This leaf closes the larger side of an outdoor battery cabinet against driving rain (IP54); 300 are needed a year. With x from the cabinet's middle, z from the pad and depth ahead of the body, its hinge pins stand at x 741, depth 12, z 183 and 1289, with M5 studs 10 and 97 inboard and an M6 earth stud 74 inboard on the lower hinge. The other leaf begins beyond a 4 mm gap around x -150. It carries a gutter strip that reaches behind this leaf's edge: its floor lies at depth 3, and its lip, x -138 to -124 at depth 22, takes this leaf's fourth seal. Rubber end seals close the strip at z 133 to 139 and 1341 to 1347, and cross this leaf's edge. A seal needs 8 mm on the frame's lip, 18 wide at depth 22, round an opening to x 704, z 135 to 1345. A 16 mm lock spindle sits at x -96, z 730, with screws 35 above and below; rod guides at z 188 and 1282 have M4 studs 15.5 to each side. A filter, 528 x 158, goes in from inside at x 314, z 1209, behind a panel with twelve M4 screws. A louvred hood, 582 x 202 and 16 deep, is welded on over it outside and keeps off the rain. Open, it may reach 1 m forward.

The door is a pan of 2 mm galvanised sheet, 896 x 1284 mm, punched on the turret and bent on the brake, since 300 a year and this size rule out a press tool. When open, its free edge stands 889 + 12 = 901 mm ahead of the body.

The skin's inner face stands 30 mm ahead of the body, which leaves the seal its 8 mm over the lip. Edges folded 28 mm deep stiffen the skin and end 4 mm short of the body. They are cut back to 9 mm in four places: over 100 mm at each hinge, where the lugs stand, and over 28 mm where the frame's lips cross the meeting edge. At full depth they would strike both.

Hinges, earth and rod guides get holes for pressed-in studs, so no loose screw heads show outside. The filter's window is ringed by twelve M4 threads, drawn outward as collars: the panel lies flat, and each thread is 3.4 mm long instead of 2.

CAD program (FreeCAD, mm):

```python
"""Right door, drawn from inside.

The origin is the middle of the skin's outer face: x 300, z 734 and depth 32 in the cabinet.
Here x runs against the cabinet's x, y runs up, and z runs toward the body.
"""

import math

import FreeCAD as App
import Part
from FreeCAD import Vector

SHEET, THIN = 2, 1.5
CORNER_GAP = 0.2  # between flanges that meet
SILL_Z = 135
HEAD_Z = 1345
LIP_W = 18
DOOR_X, MEETING_X, DOOR_GAP = 748, -150, 4
DOOR_Z0, DOOR_Z1 = 92, 1376
DOOR_MID_Z = (DOOR_Z0 + DOOR_Z1) / 2
DOOR_DEEP = 28
LIP_NOTCH = 28
HINGE_X = 741
HINGE_Z = (183, 1289)
HINGE_NOTCH, HINGE_NOTCH_Z = 100, -5  # in the door's edge
LEAF_STUDS = {-1: (-14, -84), 1: (-10, -97)}  # from the pin, on the left and on the right door
DOOR_EARTH_X = -74
RIGHT_VENT = (314, 1209, 574, 194, 112, 136, 13, 12, 5, 3)
VENT_COLUMNS = 4
VENT_SLOT = 6
VENT_EDGE = 10
FILTER_LAP = 4
LOCK_X = -96
LOCK_Z = 730
LOCK_SCREWS = [(0, -35), (0, 35)]
SPINDLE_D = 16
GUIDE_Y, GUIDE_STUDS = (552, -542), [(-15.5, 0), (15.5, 0)]
Z = Vector(0, 0, 1)
SIDES = (-1, 1)


def rounds(centres, d, start, end):
    """Upright cylinders from z = start to z = end."""
    return [Part.makeCylinder(d / 2, end - start, Vector(u, v, start)) for u, v in centres]


def oblongs(centres, w, h, start, end):
    """Upright blocks from z = start to z = end."""
    return [Part.makeBox(w, h, end - start, Vector(u - w / 2, v - h / 2, start)) for u, v in centres]


def folded(w, deep, t, length):
    """A sheet t thick along y, with both edges folded up. Its bends have an inside radius of t."""
    x, z = w / 2 - 2 * t, 2 * t  # the centre of the right bend

    def at(u, v):
        return Vector(u, -length / 2, v)

    def line(a, b):
        return Part.LineSegment(at(*a), at(*b)).toShape()

    def bend(side, r):
        k = r * math.sqrt(0.5)
        return Part.Arc(at(side * x, z - r), at(side * (x + k), z - k), at(side * (x + r), z)).toShape()

    def flange(side):
        outer, inner = side * w / 2, side * (w / 2 - t)
        return [
            bend(side, 2 * t),
            line((outer, z), (outer, deep)),
            line((outer, deep), (inner, deep)),
            line((inner, deep), (inner, z)),
            bend(side, t),
        ]

    edges = [line((-x, 0), (x, 0))] + flange(1) + [line((x, t), (-x, t))] + flange(-1)[::-1]
    return Part.Face(Part.Wire(edges)).extrude(Vector(0, length, 0))


def collars(part, centres, d, t):
    """Extruded and tapped holes, drawn downwards from the sheet on z = 0."""
    part = part.multiFuse(rounds(centres, d + t, -COLLAR_H[d], 0))
    return part.cut(rounds(centres, d, -t, t))


def pan(w, h, deep, t):
    """A sheet on z = 0 with four flanges folded up, relieved at the corners."""
    part = folded(w, deep, t, h - 4 * t)
    across = folded(h, deep, t, w - 4 * t).rotated(Vector(0, 0, 0), Z, 90)
    flanges = oblongs([(s * (w - t) / 2, 0) for s in SIDES], t, h - 2 * (t + CORNER_GAP), 2 * t, deep)
    flanges += oblongs([(0, s * (h - t) / 2) for s in SIDES], w - 2 * (t + CORNER_GAP), t, 2 * t, deep)
    return part.multiFuse([across] + flanges).removeSplitter()


def row(count, pitch, middle=0):
    return [middle + (k - (count - 1) / 2) * pitch for k in range(count)]


def grid(us, vs):
    return [(u, v) for u in us for v in vs]


def shifted(points, by):
    return [(u + by[0], v + by[1]) for u, v in points]


COLLAR_H = {3: 1.2, 4: 1.4, 5: 1.8, 6: 2, 8: 3.4}


def vent_screws(vent):
    _, _, w, h, *_, across, up = vent
    us, vs = row(across, (w - 2 * VENT_EDGE) / (across - 1)), row(up, (h - 2 * VENT_EDGE) / (up - 1))
    return grid(us, (vs[0], vs[-1])) + grid((us[0], us[-1]), vs[1:-1])


def door_middle(side):
    return (side * DOOR_X + MEETING_X + side * DOOR_GAP / 2) / 2


def vent_middle(side, vent):
    return door_middle(side) - vent[0], vent[1] - DOOR_MID_Z


def filter_size(vent):
    """Of the mat, and of the window in the door through which it is changed."""
    length, pitch, rows, row_pitch = vent[4:8]
    return (VENT_COLUMNS - 1) * pitch + length + 2 * FILTER_LAP, (rows - 1) * row_pitch + VENT_SLOT + 2 * FILTER_LAP


def door(side, vents):
    middle = door_middle(side)
    half = DOOR_X - side * middle
    part = pan(2 * half, DOOR_Z1 - DOOR_Z0, DOOR_DEEP, SHEET)
    hinges = [(-side * half, z + HINGE_NOTCH_Z - DOOR_MID_Z) for z in HINGE_Z]
    part = part.cut(oblongs(hinges, 3 * SHEET, HINGE_NOTCH, 9, DOOR_DEEP))
    lips = grid([side * half], row(2, HEAD_Z - SILL_Z + 2 * (LIP_W + THIN) - LIP_NOTCH, (SILL_Z + HEAD_Z) / 2 - DOOR_MID_Z))
    part = part.cut(oblongs(lips, 3 * SHEET, LIP_NOTCH, 9, DOOR_DEEP))  # the frame's lips and the end seals cross the meeting edge
    studs = [(middle - side * (HINGE_X + x), z - DOOR_MID_Z) for x in LEAF_STUDS[side] for z in HINGE_Z]
    part = part.cut(rounds(studs, 5, 0, SHEET))
    for vent in vents:
        part = part.cut(oblongs([vent_middle(side, vent)], *filter_size(vent), 0, SHEET))
        part = collars(part, shifted(vent_screws(vent), vent_middle(side, vent)), 4, SHEET)
    return part


lock = (door_middle(1) - LOCK_X, LOCK_Z - DOOR_MID_Z)
part = door(1, (RIGHT_VENT,))
holes = rounds([(door_middle(1) - HINGE_X - DOOR_EARTH_X, HINGE_Z[0] - DOOR_MID_Z)], 6, 0, SHEET)
holes += rounds([lock], SPINDLE_D + 2, 0, SHEET)
holes += rounds(shifted(LOCK_SCREWS, lock), 5.5, 0, SHEET)
holes += rounds([p for y in GUIDE_Y for p in shifted(GUIDE_STUDS, (lock[0], lock[1] + y))], 4, 0, SHEET)

result = part.cut(holes).removeSplitter()
Part.show(result)
```
